Behind a robot's elbow, this cap closes the barrel and holds the drive that rolls the forearm, all on one axis. The barrel's rear face is the datum: it has a Ø134 bore and eight M6 threads on a 150 mm circle. A strain wave reducer (flange Ø112, twelve M4 on a 103 mm circle, rear spigot Ø70 x 3 mm) needs its output face 18 mm behind the datum, and its mounting seat lies 35 mm behind that output; its input hub starts 3 mm behind the seat, is 22 mm long and takes the motor's shaft. The motor has a Ø50 x 3 mm pilot, four holes for M5 on a 70 mm circle and a shaft 30 mm long. Output torque peaks at 137 N m. Water splashes it, and 300 are wanted a year.

Every surface lies round one axis and both drives must share it, so the cap is turned from 6061-T6 bar, then drilled and tapped from both sides. A casting would need a pattern and the same machining.

Seat and motor face are the two sides of one 14 mm wall, 53 mm behind the datum, which makes the cap 67 mm long outside the barrel. The shaft then enters the reducer's hub by 19 mm. The motor's pilot sits in a Ø50 bore and the reducer's spigot in a Ø70 recess 4 mm deep.

The shell is Ø132 outside and Ø116 inside, 2 mm clear of the reducer's flange. A Ø133.9 spigot centres it in the barrel. Eight M6 screws hold its Ø174 flange, with heads sunk 6 mm. At peak they share 137 / 0.075 = 1,830 N, about 230 N each, which friction carries easily.

CAD program (CadQuery, mm):

```python
"""Rear cap."""

import math
import cadquery as cq

BARREL_X = -89
CAP_X, CAP_R, CAP_RIM_R, CAP_FLANGE = -156, 66, 87, 11
POINT = 0.5 / math.tan(math.radians(59))  # length of a drill's point, per diameter
LEAD = 0.6  # lead-in chamfer
WIDE_PLAY = 0.05

MOTOR_PILOT, MOTOR_CIRCLE, MOTOR_TAP = 50, 70, 5
WAVE_SCREW_R, WAVE_SCREWS = 51.5, 12
WAVE_TAP, WAVE_DRILL, WAVE_PITCH, WAVE_DEEP = 4, 3.3, 0.7, 8.5
SCREW_CLEAR, SCREW_SINK, SCREW_GRIP = 6.6, 11, 5


def corners(profile):
    """A turned outline; a third number chamfers that corner."""
    out = []
    for k, (r, z, *size) in enumerate(profile):
        ends = (profile[k - 1], profile[(k + 1) % len(profile)]) if size else ()
        out += [(r + (a - r) * size[0] / math.dist((a, b), (r, z)), z + (b - z) * size[0] / math.dist((a, b), (r, z))) for a, b, *_ in ends] or [(r, z)]
    return out


def revolved(profile):
    """A body of revolution about z, from (radius, height) corners."""
    return cq.Workplane("XZ").polyline(profile).close().revolve(360, (0, 0), (0, 1))


CAP_PILOT, CAP_WALL = 134, 14
CAP_L = BARREL_X - CAP_X  # the cap's motor face is z = 0
CAP_PROFILE = corners([
    (MOTOR_PILOT / 2, 0, LEAD),
    (CAP_R, 0, 2),
    (CAP_R, CAP_L - CAP_FLANGE),
    (CAP_RIM_R, CAP_L - CAP_FLANGE, 1),
    (CAP_RIM_R, CAP_L, 1),
    (CAP_PILOT / 2 - WIDE_PLAY, CAP_L),
    (CAP_PILOT / 2 - WIDE_PLAY, CAP_L + 5, LEAD),
    (58, CAP_L + 5, LEAD),
    (58, CAP_WALL),
    (35, CAP_WALL, LEAD),
    (35, CAP_WALL - 4),
    (MOTOR_PILOT / 2, CAP_WALL - 4),
])

cap = revolved(CAP_PROFILE)

# cap screws
cap = (
    cap.faces("<Z").workplane(offset=CAP_FLANGE - CAP_L, origin=(0, 0, 0))
    .polarArray(75, 22.5, 360, 8)
    .cboreHole(SCREW_CLEAR, SCREW_SINK, CAP_FLANGE - SCREW_GRIP)
)

# roll motor
cap = (
    cap.faces("<Z").workplane(origin=(0, 0, 0))
    .polarArray(MOTOR_CIRCLE / 2, 45, 360, 4)
    .hole(MOTOR_TAP)
)

# J4 unit
drilled = WAVE_DEEP + 3 * WAVE_PITCH
wave_tap = revolved([
    (0, 1),
    (WAVE_TAP / 2, 1),
    (WAVE_TAP / 2, -WAVE_DEEP),
    (WAVE_DRILL / 2, -WAVE_DEEP),
    (WAVE_DRILL / 2, -drilled),
    (0, -drilled - POINT * WAVE_DRILL),
]).val()
wave_taps = (
    cq.Workplane("XY", origin=(0, 0, CAP_WALL))
    .polarArray(WAVE_SCREW_R, 180 / WAVE_SCREWS, 360, WAVE_SCREWS)
    .eachpoint(lambda loc: wave_tap.moved(loc), True)
)
cap = cap.cut(wave_taps)

result = cap
```
